Twenty times a year we need the main belt of a walking aid, which hangs a 2.6 kg drive unit behind the wearer's hips and closes in front. Heights are above the floor: the hips are a cone, 136 mm half deep and 166 half wide at 900 mm, 101 and 138 at 1,030; the hip joint lies at 880 mm, and the thigh lifts 25° in walking. The unit is held by four M4 screws at 957 and 1,002 mm, where the hips face 17° to either side of straight back; that is 56 and 54 mm from the middle. Each runs inside a metal spacer 6 mm round and 3 mm long, and its head bears on a 1.5 mm polypropylene stiffener inside the belt. A waist strap is sewn along the belt's top, with its lower edge at 1,032 mm in front and 1,018 behind. Allow three times the unit's weight for jolts.

The belt follows the hips' cone, so it unrolls flat and lies on the body without stretching or darts. I laser-cut it from cloth, which seals the edges and lets each wearer have his own size without a die.

It is 3 mm thick, sailcloth between two layers of weave, to match the spacers: the screws then press the stiffener on metal and can't crush the cloth. The stiffener also keeps the cloth from slipping over their heads, which are only 7.6 mm wide. But polypropylene creeps under the heads and the screws lose their tension, so they get medium thread lock against working loose. The four holes are 6.2 mm. Three times the weight is 77 N, or 19 N a screw, and on 6 × 3 mm of cloth that is 1.1 MPa.

The top edge follows the waist strap. The lower edge falls from 962 mm in front to 898 behind, so the belt is 70 mm high where the thigh comes up and 120 mm where the unit tries to tip. It goes right round but for a 2° gap in front, which a flap is to bridge.

The model, in CadQuery:

```python
"""Waist belt."""

import math
import cadquery as cq

HIPS = ((900, -4, 0, 136, 166), (1030, 0, 0, 101, 138))
BELT_T = 3  # sailcloth between two layers of weave
BELT_LOW, BELT_HIGH = (937, 32, -7), (1025, 7, 0)
BELT_SCREWS, SPACER_D = [(angle, z) for angle in (163, 197) for z in (957, 1002)], 6


def polar(angle, radius=1.0):
    return cq.Vector(math.cos(math.radians(angle)), math.sin(math.radians(angle)), 0) * radius


def on(form, angle, z, lift=0.0):
    """The plane that touches a form where it faces that way: x runs round the body, z points out."""
    way = polar(angle)
    low, high = (
        cq.Vector(x, y, h) + cq.Vector(a * a * way.x, b * b * way.y, 0) * (1 / math.hypot(a * way.x, b * way.y))
        for h, x, y, a, b in form
    )
    rise, along = (high - low) * (1 / (high.z - low.z)), polar(angle + 90)
    out = along.cross(rise).normalized()
    return cq.Plane(origin=low + rise * (z - low.z) + out * lift, xDir=along, normal=out)


def level(edge, angle):
    return edge[0] + edge[1] * polar(angle).x + edge[2] * polar(2 * angle).x


def band(form, start, end, low, high, lift, thick):
    """Cloth on a form between two angles and two edges."""
    steps = max(math.ceil((end - start) / 6), 6)
    sections = []
    for k in range(steps + 1):
        angle = start + (end - start) * k / steps
        corners = [on(form, angle, level(edge, angle), h).origin for edge, h in ((low, lift), (high, lift), (high, lift + thick), (low, lift + thick))]
        sections.append(cq.Wire.makePolygon(corners, close=True))
    return cq.Solid.makeLoft(sections)


hole = SPACER_D + 0.2

panel = cq.Workplane(obj=band(HIPS, 1, 359, BELT_LOW, BELT_HIGH, 0, BELT_T))
for angle, z in BELT_SCREWS:
    panel = panel.cut(cq.Workplane(on(HIPS, angle, z, 5)).circle(hole / 2).extrude(-14))

result = panel
```
